Each jaw of an electric gripper rides on one of these, 1,000 a year, between a frame at z 14.5 and a jaw at z 0, with x outward from the gripping face and y from the centre line. Two ball carriages, 28.9 x 20, sit with their faces at z 6, centred at x 9 and -45, y 11.5, each with M3 on 10 x 15; a rack, 22 x 16 x 4, lies with its back at z 5 from x -30 to -8, with M3 at x -22.7 and -15.3 and 2.5 mm dowels at -27.8 and -10.2, all at y 11.5, and meshes with a pinion at y 0. The jaw takes M4 at (9, 7.1) and (9, 15.9) and dowels at (2.5, 11.5) and (15.5, 11.5); a twin runs just across y 0, the housing's edge is at y 23.3, and a strike of 200 N comes 66 mm below.

Carriages, rack and jaw all have to line up here, so the slider is milled from 7075-T6 bar with the channel and all dowel holes cut in one set-up, then anodised black.

The channel is 20.15 wide. Both carriages are pushed against its outer wall at y 21.5, and the inner wall stands 0.15 clear. That wall and the rack's dowels set the mesh without adjustment. Between the carriages a recess 1 mm deep takes the rack, open towards the pinion.

The strike loads each carriage with about 270 N. At the recess, 38 mm from the rear carriage, that bends the slider with 10.3 N·m. Floor and outer wall together see about 150 MPa, well below what 7075-T6 bears.

It is 22.6 wide and ends 0.2 short of the centre line, so that with its twin it leaves no gap for a fingertip. Carriage and rack screws are sunk into the underside.

The part in build123d (millimetres):

```python
"""Slider. A channel whose outer wall lines up both carriages; the rack lies in a recess between them. z = 0 is its underside."""

from build123d import *

FOOT_L = 18
RAIL_L = 95
RAIL_Y = 11.5
CARRIAGE_W = 20
CARRIAGE_X = (9, -45)
CARRIAGE_HOLES = [(x, y) for x in (-5, 5) for y in (-7.5, 7.5)]
SLIDER_X, SLIDER_W, SLIDER_T, SLIDER_H, SLIDER_R = (CARRIAGE_X[1] - 9, FOOT_L), 22.6, 6, 13, 1
GUIDE_RELIEF = 0.15  # the carriages are screwed against the channel's outer wall; its inner wall stands clear by this much
CHANNEL_W, CHANNEL_Y = CARRIAGE_W + GUIDE_RELIEF, RAIL_Y - GUIDE_RELIEF / 2
RECESS_X, RECESS_H, RECESS_R = (-31, -7), 1, 2.2
SLIDER_CBORE_D = 6
CARRIAGE_CBORE_H = 2.5
RACK_CBORE_H = 3
DOWEL_D = 2.5
CARRIAGE_SCREWS = [(at + x, RAIL_Y + y) for at in CARRIAGE_X for x, y in CARRIAGE_HOLES]
FOOT_SCREWS, FOOT_DOWELS = [(CARRIAGE_X[0], RAIL_Y + y) for y in (-4.4, 4.4)], [(CARRIAGE_X[0] + x, RAIL_Y) for x in (-6.5, 6.5)]
RACK_X = (RECESS_X[0] + 1, RECESS_X[1] - 1)
RACK_SCREWS, RACK_DOWELS = [[(sum(RACK_X) / 2 + side * x, RAIL_Y) for side in (-1, 1)] for x in (3.7, 8.8)]
PRESS = 0.02
CLEAR = {2: 2.4, 2.5: 2.9, 3: 3.4, 4: 4.5, 6: 6.6}
UP, DOWN = (Align.CENTER, Align.CENTER, Align.MIN), (Align.CENTER, Align.CENTER, Align.MAX)


def plan(corners):
    """A face from corners (x, y, radius)."""
    face = Face(Wire.make_polygon([(x, y) for x, y, _ in corners]))
    for x, y, radius in corners:
        if radius:
            face = face.fillet_2d(radius, [face.vertices().sort_by_distance((x, y, 0))[0]])
    return face if face.normal_at().Z > 0 else -face


def faces_at(points, z, below=False):
    """Locations on a face that looks up, or on one that looks down."""
    return Locations(*[Pos(x, y, z) * Rot(180 * below, 0, 0) for x, y in points])


def bore(d, depth, lead_in=0.0):
    Cylinder(d / 2, depth, align=DOWN, mode=Mode.SUBTRACT)
    if lead_in:
        Cone(d / 2, d / 2 + lead_in, lead_in, align=DOWN, mode=Mode.SUBTRACT)


SLIDER_PLAN = [(SLIDER_X[i], RAIL_Y + side * SLIDER_W / 2, SLIDER_R) for i, side in ((0, -1), (1, -1), (1, 1), (0, 1))]
RECESS_PLAN = [(RECESS_X[0], -5, 0), (RECESS_X[1], -5, 0), (RECESS_X[1], CHANNEL_Y + CHANNEL_W / 2, RECESS_R), (RECESS_X[0], CHANNEL_Y + CHANNEL_W / 2, RECESS_R)]

with BuildPart() as slider:
    extrude(plan(SLIDER_PLAN), SLIDER_H)
    with Locations((0, CHANNEL_Y, SLIDER_T)):
        Box(2 * RAIL_L, CHANNEL_W, SLIDER_H, align=UP, mode=Mode.SUBTRACT)
    extrude(Pos(0, 0, SLIDER_T - RECESS_H) * plan(RECESS_PLAN), SLIDER_H, mode=Mode.SUBTRACT)
    for points, depth in ((CARRIAGE_SCREWS, CARRIAGE_CBORE_H), (RACK_SCREWS, RACK_CBORE_H)):
        with faces_at(points, 0, below=True):
            bore(CLEAR[3], SLIDER_T)
            bore(SLIDER_CBORE_D, depth)
    with faces_at(FOOT_SCREWS, 0, below=True):
        bore(4, SLIDER_T)
    with faces_at(FOOT_DOWELS + RACK_DOWELS, 0, below=True):
        bore(DOWEL_D - PRESS, SLIDER_T, 0.2)

result = slider.part
```
